Four of these arms radiate from the centre ring of a vacuum glass lifter, and each accepts a plug-in extension. Distances run outward from the ring's axis.

- Inner end: joined for good to a ring of 130 mm outside radius.
- Extension: a 50 × 50 mm tube that reaches in to 288 mm. The extension's shoulder stands at 448 mm.
- A 16 mm locking pin crosses at 373 mm, parallel to the glass. It also holds a pad bracket whose two lugs stand 62 mm apart, astride the arm.
- A sheet back plate is screwed to the glass side with M5 screws at 170 and 270 mm. It has two 12 mm drain holes over each arm, 146 mm out and 15 mm either side of the arm's middle.
- Load: 981 N square to the glass at 373 mm and again at 792 mm, through the extension.
- Rain enters when the extension is off, and the arm must last for years outdoors.
- 800 a year.

Stock 60 × 60 × 4 mm tube in S355, galvanized after welding, fits between the lugs with 1 mm a side. Its 52 mm inside leaves the extension the same, for the weld seam, tolerance and zinc. A tube laser cuts the length, the coped end and the holes in one setting.

The inner end is coped to the ring's 130 mm radius, so the weld gap is even. The outer end stops at 447 mm, 1 mm short of the extension's shoulder. The 16.5 mm pin hole crosses the side walls at mid-height, where bending stress is lowest.

Two 10 mm holes in the glass-side wall, 146 mm out, drain zinc and rain. They make the weakest section: 981 × (0.227 + 0.646) = 856 N·m gives about 75 MPa, far below 355.

Two 7 mm holes take blind rivet nuts for the back plate, since no spanner reaches inside. Zinc narrows them, so a 7 mm drill clears them after galvanizing. The outer one ends 14.5 mm before the extension begins.

CAD program (build123d, mm):

```python
"""Socket. The origin is the middle of the locking pin, 373 mm out from the ring's axis; x runs outward, z away from the glass."""

from math import sqrt
from build123d import *

PIN_HOLE = 16.5
PAD_R = (373, 792)
TUBE = 60
SOCKET_WALL = 4
SOCKET_END_R = 447
RING_R = 130
BACK_SCREW_R, RIVET_NUT_D, VENT_R, VENT_T, VENT_D = (170, 270), 7, 146, 15, 10


def hollow_section(w, h, wall, plane=Plane.XY):
    with BuildSketch(plane) as section:
        RectangleRounded(w, h, wall + 1)
        RectangleRounded(w - 2 * wall, h - 2 * wall, 1, mode=Mode.SUBTRACT)
    return section.sketch


def circles(d, places, plane=Plane.XY):
    with BuildSketch(plane) as shape:
        with Locations(*places):
            Circle(d / 2)
    return shape.sketch


SOCKET_START_R = sqrt(RING_R**2 - (TUBE / 2) ** 2) - 0.5

with BuildPart() as socket:
    extrude(hollow_section(TUBE, TUBE, SOCKET_WALL, Plane.YZ.offset(SOCKET_START_R - PAD_R[0])), SOCKET_END_R - SOCKET_START_R)
    extrude(circles(2 * RING_R, [(-PAD_R[0], 0)]), TUBE, both=True, mode=Mode.SUBTRACT)
    extrude(circles(PIN_HOLE, [(0, 0)], Plane.XZ), TUBE, both=True, mode=Mode.SUBTRACT)
    extrude(circles(VENT_D, [(VENT_R - PAD_R[0], side * VENT_T) for side in (1, -1)]), -TUBE, mode=Mode.SUBTRACT)  # they let zinc out, and rain through the back plate's holes
    extrude(circles(RIVET_NUT_D, [(r - PAD_R[0], 0) for r in BACK_SCREW_R]), -TUBE, mode=Mode.SUBTRACT)

result = socket.part
```
